For a small folding camera drone, the top half of the body. It is the visible skin, and it holds the arms down on their pivots.

- Datum, mm: ground z 0, mid-plane x 0, y toward the tail.
- Lower half: meets at z 36.1, behind y 31 at z 20.1. Its 1.7 mm screws come up at (±29, −32), (±30.5, 40) and (±11, −50.5). Its pivot posts end at z 43.5 (front) and 20.1 (rear), each with a 4 mm bore 0.8 deep.
- Arm eyes, 13.2 wide, end at z 43.3 (front) and 19.9 (rear) and need 0.2 play. The front arms' necks, 11 wide, are set 4 toward the nose from the pivot, and swing 114° back from 27° ahead of square; a 15 N shove past open puts about 150 N on their stop, 10 from the pivot.
- Sensor turret: foot about 31 x 41 at z 56, y −47.8 to −7; screws (0, −38.5), (2.5, −13.2); an 8 x 2.8 plug passes.
- Power button: 8 across, at (0, 2); its flange tops out at z 52.95.
- Rear eyes: 8 mm spigots at (±21.5, 50, 48.5).
- Battery, 35 wide, enters below z 36.3.
- Back panel: 18 wide, 1 thick, y 10 to 54, let into the back and 0.2 proud; 2 mm pegs at (0, 18) and (0, 42).
- Nose: a separate piece closes the front under the skin, so this part is open there.
- Front detent springs: on pegs of the lower half, up to z 42.6; to be kept down at (±22.8, −43).
- Dry outdoor use; 100,000 yearly.

A large curved skin with many seats suits injection moulding, and ABS gives a good surface and holds tapping screws. The wall is 1.4 mm and is thickened from inside under the turret's recess, so the seat isn't a thin spot.

Over each pivot a 3.8 mm spigot enters the lower half's post and takes the screw. Crossed ribs beside it stop 0.2 mm above the arm's eye and hold it down. The front arms' stops carry about 150 N, so 2 mm ribs stand behind them, with webs that tie them back to the pivot. At the skin these ribs are about 2.4 mm thick, and the front spigots and the nose screws' bosses 3.7 to 4.1 mm, where 0.8 mm is the most that leaves no mark on a 1.4 mm wall, so the shoulders and the skin over the nose screws will show sinks. Stop ribs of 0.8 mm at the skin would taper to 0.3 mm at the tip, too thin for their load. The mould needs a matt spark-eroded texture there, about Ra 3 µm, which makes the sinks less plain but doesn't remove them.

The button's hole is 8.7 mm wide, with a ring below that keeps its flange in. A 10 mm hole passes the turret's plug. Ahead of the turret, eleven slots of 1.4 mm let warm air out; at 2.9 mm pitch the bars between them are 1.5 mm wide and still fill.

The seam steps down behind y 31, and the mould's parting follows it. The two rear eye holes need slides. The scoop in the back of each shoulder needs none. At an even depth of 0.25 mm its upper edge would overhang by as much and catch as the mould lifts, so its floor rises from 0.25 mm deep at the lower back corner, and 0.13 mm at the lower front one, to 0.02 mm at the upper edge. That last step is about as deep as the grain of the mould's texture, and lets go. The scoop's front and back edges lean apart as they rise, by 3.7° and 1.8°, so that they draw too.

The part in build123d (millimetres):

```python
"""Upper shell."""

import math
from functools import cache
from build123d import *

CUT = Mode.SUBTRACT
SIDES = (1, -1)
BACK = (0, 1, 0)
SHELL, WALL, THIN = 1.4, 1.2, 1.0  # this part's wall; the margin round the back panel's seat; the back panel
DRAFT = math.tan(math.radians(0.7))
RIB = 1.2  # at the tip
END_PLAY = 0.2
PILOT = 1.35
CLEAR = 2.0
BOSS = 3.5
PILOT_DEPTH = 4.8
TAIL_SEAM_Z = 20.1
SEAM_Z = 36.1
SEAM_STEP_Y = 31  # behind it the upper shell comes down to the rear knuckles
SHELF_Z = SEAM_Z - SHELL
SPINE = [(-80, 51.6), (-77, 52.8), (-66, 56), (-52, 57), (-25, 57.2), (9, 55.5), (30, 52.6), (45, 49.3), (52, 46.8), (64, 39)]
CREASES = [
    [(-80, 12, 51.4, 3), (-66, 15, 55.8, 3), (-45, 18, 56.5, 2), (-26, 18.2, 56, 1), (-8, 16, 55.7, 1.5), (8, 13.5, 55, 2), (24, 11.5, 53.2, 1.5), (32, 11, 52, 1), (45, 11, 49.2, 1), (52, 11, 46.7, 1), (64, 11, 39, 1)],
    [(-80, 16, 51.2, 3), (-66, 20, 55.6, 3), (-45, 22, 56.3, 2), (-24, 21.5, 57, 1.2), (-10, 20.4, 56.8, 1), (-4, 19.6, 53.6, 1.2), (24, 17, 51.2, 1.2), (30, 16, 53.6, 4), (48, 15.8, 55.2, 8), (64, 15.8, 54.5, 8)],
    [(-80, 22, 50.6, 1.4), (-66, 26.2, 55.2, 1.4), (-45, 29, 56, 1.4), (-24, 32, 55.8, 1.2), (-10, 23.8, 55.4, 1), (-4, 22.4, 50, 2), (24, 20.8, 47.4, 2), (30, 23, 52, 4), (48, 24, 55.4, 8), (64, 24, 55, 8)],
    [(-80, 29, 47, 1.6), (-66, 32, 52, 1.6), (-45, 33.6, 52.5, 1.6), (-25, 35, 52, 1.6), (-11, 25.4, 46.5, 1.4), (0, 24.4, 45, 1.2), (24, 24.2, 43, 1.2), (32, 25.6, 44.5, 2), (48, 27.1, 46.5, 4), (64, 27.1, 46.5, 4)],
]
RIM = [(-80, 31.5), (-62, 34), (-45, 35.3), (-25, 36), (-11, 26.2), (0, 25), (25, 25), (33, 26.3), (48, 27.4), (64, 27.4)]
SKIN_STEP, SKIRT_FLARE, RIM_BLEND = 2, 0.5, 3
NOSE_Y, TAIL_Y = -77, 61
NOSE = [(16.6, NOSE_Y, 4), (45, -54.6, 0)]  # corners of plans are (x, y, radius)
TAIL = [(45, 30, 0), (20, TAIL_Y, 3)]
NOSE_Z, NOSE_RAKE, TAIL_RAKE = 50, 0.04, 0.19
NOSE_GROOVE, GROOVE_W, GROOVE_DEPTH = [(20, -66.4, 4), (29.5, -58.6, 4), (40, -56, 0)], 0.5, 0.25
SHOULDER_SCOOP = [(-21.5, 50.5, 0.5), (-12, 47.5, 0.5), (-11.8, 54, 0.5), (-21.7, 53.6, 0.5)]  # (y, z); wider at the top, so that its ends draw
SCOOP_TOP, SCOOP_LEAN = Axis((32.6, -21.7, 54.1), (-7.7, 9.7, 0.4)), 2.1  # a line just over the left scoop's upper edge, about which its floor leans
BROW = [(11, 53.7, 0), (17, 51.5, 2), (20.8, 47.8, 2), (28, 39.5, 0), (28, 60, 0), (11, 60, 0)]  # (x, z): the waist's facets run on into each rear hump
BROW_Y, BROW_FACE = 22, Plane((17, 32.6, 53.5), z_dir=(-0.15, 1, -0.6))
VENT_W, VENT_FRONT, VENT_FOOT, VENT_BACK, VENT_Z = 33.4, -64, -54.5, -51.5, 53.6
VENTS, VENT_PITCH, VENT_SLOT = 11, 2.9, 1.4  # bars wide enough to fill
PANEL = [(9, 10, 4), (8.5, 54, 1)]
PANEL_PROUD, PANEL_GAP, PANEL_PEGS, PEG = 0.2, 0.4, (18, 42), 2
BUTTON_Y = 2
BUTTON_D = 8
BUTTON_FLANGE_Z = 52.95
BUTTON_PLAY = 0.4
EYE_D = 10.4
EYE_SPIGOT = 8
REAR_EYE, REAR_RING, REAR_RING_H = Plane((21.5, 50, 48.5), z_dir=(0.6, 0.72, 0.35)), 12.2, 0.25
KNUCKLE = [(20, 33, 0), (36.8, 33, 3), (38, 41, 5), (28.5, 53, 2), (20, 53, 0)]
KNUCKLE_Z, KNUCKLE_SLOPE = 25.4, 14  # over the pivot
NOSE_SCREW, NOSE_WELL_Z = (11, -50.5), 46
ARMS = {
    "front": dict(pivot=(29, -32), seam=37.4, heading=-27, length=98.5, offset=4, fold=114, ridge=3.5, tips=(20.4, 21.3), end=4.6, hand=1),
    "rear": dict(pivot=(30.5, 40), seam=14, heading=-22.5, length=90.5, offset=5.5, fold=111, ridge=1.8, tips=(20.5, 24.5), end=5.2, hand=-1),
}
EYE_R = 6.6
NECK_HALF = 5.5
NECK_H = 5.9
SPIGOT_H = 0.8
STOP_T = 2
DETENT_ANGLE = 198
DETENT_OUT = 9.3
DETENT_SPAN = 17
DETENT_PEG = 2.6
DETENT_H = 5
PACK_HALF = 17.5
PACK_PLAY = 0.3
PACK_KEY = 2.7
TRAY_Z = 36.5
TURRET_SEAT_Z = 56
TURRET_FOOT = [(13.8, -47.8, 13.5), (15.6, -7, 8)]
TURRET_FOOT_SCREWS = [(0, -38.5), (2.5, -13.2)]
TURRET_WAY = (-2, -21)
TURRET_WAY_D = 10


def outline(corners, inset=0.0, at=Plane.XY):
    """A closed wire through corners (x, y, radius), counter-clockwise, drawn in by inset."""
    spots, ends = [Vector(c[0], c[1]) for c in corners], []
    for k, corner in enumerate(corners):
        a, b = (spots[k] - spots[k - 1]).normalized(), (spots[(k + 1) % len(spots)] - spots[k]).normalized()
        turn = math.atan2(a.cross(b).Z, a.dot(b))
        inward = Vector(-a.Y - b.Y, a.X + b.X).normalized()
        tip = spots[k] + inward * (inset / math.cos(turn / 2))
        r = max(corner[2] - math.copysign(1, turn) * inset, 0.2) if corner[2] else 0
        back = r * abs(math.tan(turn / 2))
        ends.append((tip - a * back, tip + inward * math.copysign(r / math.cos(turn / 2) - r, turn), tip + b * back))
    edges = []
    for (start, middle, end), following in zip(ends, ends[1:] + ends[:1]):
        if (end - start).length > 1e-5:
            edges.append(Edge.make_three_point_arc(start, middle, end))
        if (following[0] - end).length > 1e-5:
            edges.append(Edge.make_line(end, following[0]))
    return at * Wire(edges)


def whole(half):
    """Both sides of a plan that is given for +x."""
    return [*half, *((-c[0], *c[1:]) for c in reversed(half))]


def oblong(x0, x1, y0, y1, r=0):
    return [(x0, y0, r), (x1, y0, r), (x1, y1, r), (x0, y1, r)]


def tapered(corners, *levels, at=Plane.XY):
    """A plan drawn through levels (height, inset)."""
    return Solid.make_loft([outline(corners, inset, at.offset(z)) for z, inset in levels], ruled=True)


def slab(corners, z0, z1, inset=0.0, at=Plane.XY):
    return Solid.extrude(Face(outline(corners, inset, at.offset(z0))), at.z_dir * (z1 - z0))


def drafted(corners, tip, root, inset=0.0, at=Plane.XY, lean=DRAFT):
    """A plan that has its size at the tip and grows toward its root."""
    return tapered(corners, (tip, inset), (root, inset - lean * abs(root - tip)), at=at)


def block(x0, x1, y0, y1, z0, z1):
    return Solid.make_box(x1 - x0, y1 - y0, z1 - z0, Plane((x0, y0, z0)))


def turned(profile, spot=(0, 0), at=Plane.XY):
    """A body of revolution through (diameter, height) steps, standing at spot."""
    points = [(0, 0, profile[0][1]), *((d / 2, 0, z) for d, z in profile), (0, 0, profile[-1][1])]
    return at * Pos(*spot) * Solid.revolve(Face(Wire.make_polygon(points)), 360, Axis.Z)


def pin(spot, d, z0, z1, at=Plane.XY):
    return turned([(d, z0), (d, z1)], spot, at)


def boss(spot, d, tip, root, at=Plane.XY):
    return turned([(d, tip), (d + 2 * DRAFT * abs(root - tip), root)], spot, at)


def rib(a, b, tip, root, t=RIB, at=Plane.XY):
    run = Vector(*b) - Vector(*a)
    return at * Pos(*a) * Rot(Z=math.degrees(math.atan2(run.Y, run.X))) * drafted(oblong(0, run.length, -t / 2, t / 2), tip, root)


def pair(shape):
    return [shape, shape.mirror(Plane.YZ)]


def polar(r, angle):
    return r * math.cos(math.radians(angle)), r * math.sin(math.radians(angle))


def along(rows, s):
    """The values at s on a smooth curve through rows (s, ...), which never overshoots them."""
    k = max(0, min(sum(r[0] <= s for r in rows) - 1, len(rows) - 2))
    step = rows[k + 1][0] - rows[k][0]
    t, values = (s - rows[k][0]) / step, []
    for i in range(1, len(rows[0])):
        rates = [(b[i] - a[i]) / (b[0] - a[0]) for a, b in zip(rows, rows[1:])]
        slopes = [rates[0], *(2 * p * q / (p + q) if p * q > 0 else 0 for p, q in zip(rates, rates[1:])), rates[-1]]
        values.append((1 + 2 * t) * (1 - t) ** 2 * rows[k][i] + t * (1 - t) ** 2 * step * slopes[k] + t * t * (3 - 2 * t) * rows[k + 1][i] + t * t * (t - 1) * step * slopes[k + 1])
    return values


ACROSS = Plane.YZ  # plans in (y, z), drawn along x
AHEAD = Plane.XZ  # plans in (x, z), drawn along -y


def skin_points(y):
    rim = along(RIM, y)[0]
    return [Vector(0, along(SPINE, y)[0]), *(Vector(*along(c, y)[:2]) for c in CREASES), Vector(rim, SEAM_Z), Vector(rim + SKIRT_FLARE, TAIL_SEAM_Z - 2)]


def skin_section(y, depth):
    """The upper skin across the body at y, so far under the outside."""
    points, before, after = skin_points(y), skin_points(y - 1), skin_points(y + 1)
    normals = [Vector(a.Y - b.Y, b.X - a.X).normalized() for a, b in zip(points, points[1:])]
    for k, (m, n) in enumerate(zip([Vector(0, 1), *normals], [Vector(0, 1), *normals[1:], normals[-1]])):
        out = (m + n).normalized()
        points[k] -= out * (depth / out.dot(n) * math.hypot(1, out.dot(after[k] - before[k]) / 2))
    toward = lambda p, q, blend: p + (q - p) * (blend / ((q - p).length + 2.2 * blend))
    corners = [(toward(p, a, blend), p, toward(p, b, blend)) for a, p, b, blend in zip(points, points[1:], points[2:], [*(along(c, y)[2] for c in CREASES), RIM_BLEND])]
    foot, edges = Vector(points[-1].X, points[-1].Y - depth), []
    for s in SIDES:
        place = lambda p: Vector(s * p.X, y, p.Y)
        for corner, following in zip(corners, [c[0] for c in corners[1:]] + [foot]):
            edges += [Edge.make_bezier(*map(place, corner)), Edge.make_line(place(corner[2]), place(following))]
    edge = corners[0][0]
    edges.append(Edge.make_bezier((-edge.X, y, edge.Y), (0, y, 2 * points[0].Y - edge.Y), (edge.X, y, edge.Y)))
    return Wire([Edge.make_line((foot.X, y, foot.Y), (-foot.X, y, foot.Y)), *edges])


@cache
def skin(depth):
    return Solid.make_loft([skin_section(y, depth) for y in range(SPINE[0][0], SPINE[-1][0] + 1, SKIN_STEP)])


def upper_plan(depth):
    """What trims the upper skin at the nose and the raked tail. The room under the skin is open at the nose."""
    sections = []
    for z in (14, 60):
        nose, tail = NOSE_RAKE * (z - NOSE_Z) - 4 * bool(depth), TAIL_RAKE * (z - TAIL_SEAM_Z)
        sections.append(outline(whole([*((x, y + nose, r) for x, y, r in NOSE), *((x, y - tail, r) for x, y, r in TAIL)]), depth, Plane.XY.offset(z)))
    return Solid.make_loft(sections, ruled=True)


def upper_body(depth):
    """The outside of the upper shell, or the room under it."""
    body = skin(depth) & upper_plan(depth)
    brow = slab(BROW, -BROW_Y - 16, -BROW_Y, -depth, AHEAD).cut(pin((0, 0), 80, depth, 30, BROW_FACE))
    body = body.cut(*pair(pin((0, 0), 60, -depth, 20, REAR_EYE)), *pair(brow))
    top = Plane((*ARMS["rear"]["pivot"], KNUCKLE_Z)).rotated((0, KNUCKLE_SLOPE, 0))
    knuckle = tapered([(x - 2 * depth * (x == KNUCKLE[0][0]), y, r) for x, y, r in KNUCKLE], (18.5, depth), (32, depth + 0.7)).cut(pin((0, 0), 60, -depth, 20, top))
    return body.fuse(*pair(knuckle))


def back_band(plan, inset, high, low):
    """A plan on the back of the body, between two depths under the spine."""
    ys = range(4, 60, 4)
    curve = lambda depth: [Vector(-15, y, along(SPINE, y)[0] - depth * math.hypot(1, along(SPINE, y + 0.5)[0] - along(SPINE, y - 0.5)[0])) for y in ys]
    top, bottom = curve(high), curve(low)
    side = Face(Wire([Edge.make_spline(top), Edge.make_line(top[-1], bottom[-1]), Edge.make_spline(bottom), Edge.make_line(bottom[0], top[0])]))
    return Solid.extrude(side, (30, 0, 0)) & slab(whole(plan), 35, 62, inset)


def vent_scoop(depth):
    top = along(SPINE, VENT_FRONT)[0]
    profile = [(VENT_FRONT - 3, top + 0.7, 0), (VENT_FOOT, VENT_Z, 0), (VENT_BACK + 0.7, 58, 0), (VENT_FRONT - 3, 58, 0)]
    return slab(profile, -VENT_W / 2 - depth, VENT_W / 2 + depth, -depth, ACROSS)


def eye_hole(at, way, reach=1):
    """It takes an eye's spigot, and runs the way that its slide draws."""
    run = Vector(way) / Vector(way).dot(at.z_dir)
    slant, depth, r = run - at.z_dir, SHELL + 0.3, EYE_SPIGOT / 2 + 0.1
    mouth = Plane(at.origin - run * depth, x_dir=slant, z_dir=at.z_dir)
    return Solid.extrude(Face(outline(oblong(-r, r + THIN * slant.length, -r, r, r), at=mouth)), run * (depth + reach))


def hinge_spot(kind, r, angle, beside=0):
    """A spot near the left hinge; angles count the way that the arm folds."""
    (x, y), (u, v), (p, q) = ARMS[kind]["pivot"], polar(r, angle), polar(beside, angle + 90)
    return x + u + p, y + ARMS[kind]["hand"] * (v + q)


def detent_pegs(kind):
    return [hinge_spot(kind, DETENT_OUT, DETENT_ANGLE, s * DETENT_SPAN / 2) for s in SIDES]


def detent_top(kind):
    return ARMS[kind]["seam"] + 0.2 + DETENT_H


def arm_sweep(kind, z0, z1):
    """The room that the left arm's root sweeps; its two ends are the arm's stops."""
    arm, reach = ARMS[kind], 26
    turn = lambda x, y, angle, r=0: (*hinge_spot(kind, x, arm["heading"] + angle, y), r)
    outer, inner, gap = -arm["offset"] - NECK_HALF - 0.03, -arm["offset"] + NECK_HALF + 0.03, EYE_R + 0.3
    outer_x, inner_x = (EYE_R + 0.03 + outer * math.sin(math.radians(65))) / -math.cos(math.radians(65)), EYE_R * math.sqrt(2) - inner + 0.03
    corners = [turn(0, 0, 0), turn(*polar(EYE_R + 0.03, 245), 0), turn(outer_x, outer, 0), turn(reach, outer, 0), turn(reach * 1.4, 0, arm["fold"] / 2),
               turn(reach, inner, arm["fold"]), turn(inner_x, inner, arm["fold"], 4), turn(*polar(EYE_R + 0.02, 45), arm["fold"])]
    plan = corners[::arm["hand"]]
    mouth, root = (z0, z1) if kind == "front" else (z1, z0)
    return drafted(plan, root, mouth).fuse(boss(arm["pivot"], 2 * gap + 0.1, root, mouth))


def upper_openings():
    """What is open to the upper shell's rim: the step in the seam, the front arms' notches and the battery's keyed mouth."""
    half, key = PACK_HALF + PACK_PLAY, PACK_KEY + 0.1
    return [
        slab([(-90, 10, 0), (SEAM_STEP_Y + 1.2, 10, 0), (SEAM_STEP_Y, SEAM_Z, 0), (-90, SEAM_Z, 0)], -60, 60, at=ACROSS),
        *pair(arm_sweep("front", SEAM_Z - 1, post_top("front"))),
        slab(whole([(half + DRAFT * (TRAY_Z - key - 10), 10, 0), (half, TRAY_Z - key, 0), (half - key, TRAY_Z, 0)]), -70, -50, at=AHEAD),
    ]


def post_top(kind):
    return ARMS[kind]["seam"] + NECK_H + END_PLAY


with BuildPart() as shell:
    add(upper_body(0))
    # The wall is thickened under the recesses
    pads = [vent_scoop(SHELL), slab(whole(TURRET_FOOT), TURRET_SEAT_Z - SHELL, 60, -SHELL - PANEL_GAP), back_band(PANEL, -PANEL_GAP - WALL, -1, THIN - PANEL_PROUD + SHELL)]
    inside = [boss(spot, BOSS, NOSE_WELL_Z, 58) for spot in ((s * NOSE_SCREW[0], NOSE_SCREW[1]) for s in SIDES)]
    for kind, arm in ARMS.items():  # a spigot into each pivot post, and ribs that hold the eye down
        x, y = arm["pivot"]
        top = 58 if kind == "front" else KNUCKLE_Z + 1
        inside += pair(boss((x, y), BOSS + 0.3, post_top(kind) - SPIGOT_H, top).fuse(rib((x, y - 3.8), (x, y + 3.8), post_top(kind), top), rib((x - 3.8, y), (x, y), post_top(kind), top)))
    # Ribs behind the front arms' two stops, webs and a lintel that tie them to the pivot, and a pin that keeps each front detent on its pegs
    front = ARMS["front"]
    outer, inner, folded = -front["offset"] - NECK_HALF - STOP_T / 2 + 0.1, -front["offset"] + NECK_HALF, front["heading"] + front["fold"]
    for ends in ([(r, front["heading"], outer) for r in (6.5, 13)], [(15.8, folded, inner + more) for more in (-1.5, 4.8)]):
        inside += pair(rib(*(hinge_spot("front", *end) for end in ends), SEAM_Z - 1, 58, STOP_T))
    inside += [web for angle, reach in ((-62, 16), (0, 8), (80, 16)) for web in pair(rib(front["pivot"], hinge_spot("front", reach, angle), post_top("front"), 58, STOP_T if angle < 0 else SHELL))]
    inside += pair(rib(*(hinge_spot("front", 4.6, 0, y) for y in (-15, 6)), post_top("front"), 58, STOP_T + 1))
    inside += pair(boss(detent_pegs("front")[0], DETENT_PEG + 0.6, detent_top("front") + 0.5, 58))
    inside.append(boss((0, BUTTON_Y), BUTTON_D + 3.1, BUTTON_FLANGE_Z + BUTTON_PLAY, 57))
    add(upper_body(SHELL).cut(*pads).cut(*inside), mode=CUT)
    add([block(-60, 60, 0, 80, 0, TAIL_SEAM_Z).cut(*pair(pin(ARMS["rear"]["pivot"], 5, 18, 22))), *upper_openings()[::3]], mode=CUT)
    add([notch.cut(pin((s * ARMS["front"]["pivot"][0], ARMS["front"]["pivot"][1]), 5, 42, 45)) for s, notch in zip(SIDES, upper_openings()[1:3])], mode=CUT)
    # The nose cap is one with the shell and its seam a groove
    groove = whole([*NOSE_GROOVE, (NOSE_GROOVE[-1][0], 0, 0)])
    add(slab(groove, SHELF_Z, 60, -GROOVE_W / 2).cut(slab(groove, 30, 61, GROOVE_W / 2), block(-50, 50, -50, 5, 30, 70)).cut(skin(GROOVE_DEPTH)), mode=CUT)
    # A four-cornered scoop in the back of each shoulder; its floor runs out toward the skin at the top, so that the mould lifts off
    add(pair(slab(SHOULDER_SCOOP, 22.5, 40, at=ACROSS).cut(skin(0).rotate(SCOOP_TOP, SCOOP_LEAN))), mode=CUT)
    # Vent row
    add(vent_scoop(0), mode=CUT)
    with Locations((0, (VENT_FOOT + VENT_BACK) / 2 - 0.15, VENT_Z)), GridLocations(VENT_PITCH, 0, VENTS, 1):
        add(drafted(oblong(-VENT_SLOT / 2, VENT_SLOT / 2, -1.1, 1.1), -3, 5), mode=CUT)
    # Seats of the turret, the back panel, the button and the rear eyes
    add([slab(whole(TURRET_FOOT), TURRET_SEAT_Z, 60, -PANEL_GAP), back_band(PANEL, -PANEL_GAP, -3, THIN - PANEL_PROUD + 0.05)], mode=CUT)
    add([pin(spot, CLEAR, 50, 60) for spot in TURRET_FOOT_SCREWS] + [pin(TURRET_WAY, TURRET_WAY_D, 50, 60)], mode=CUT)
    add([pin((0, y), PEG + 0.3, 44, 60) for y in PANEL_PEGS] + [boss((0, BUTTON_Y), BUTTON_D + 0.7, 52, 58)], mode=CUT)
    add(pair(turned([(REAR_RING, -0.2), (REAR_RING, 0), (EYE_D + 0.2, REAR_RING_H)], at=REAR_EYE)))
    add(pair(eye_hole(REAR_EYE, BACK)), mode=CUT)
    # Pilot holes
    for spot, z in ((NOSE_SCREW, NOSE_WELL_Z), *((arm["pivot"], post_top(kind) - SPIGOT_H) for kind, arm in ARMS.items())):
        add(pair(pin(spot, PILOT, z - 1, z + PILOT_DEPTH - 0.2)), mode=CUT)

result = shell.part
```
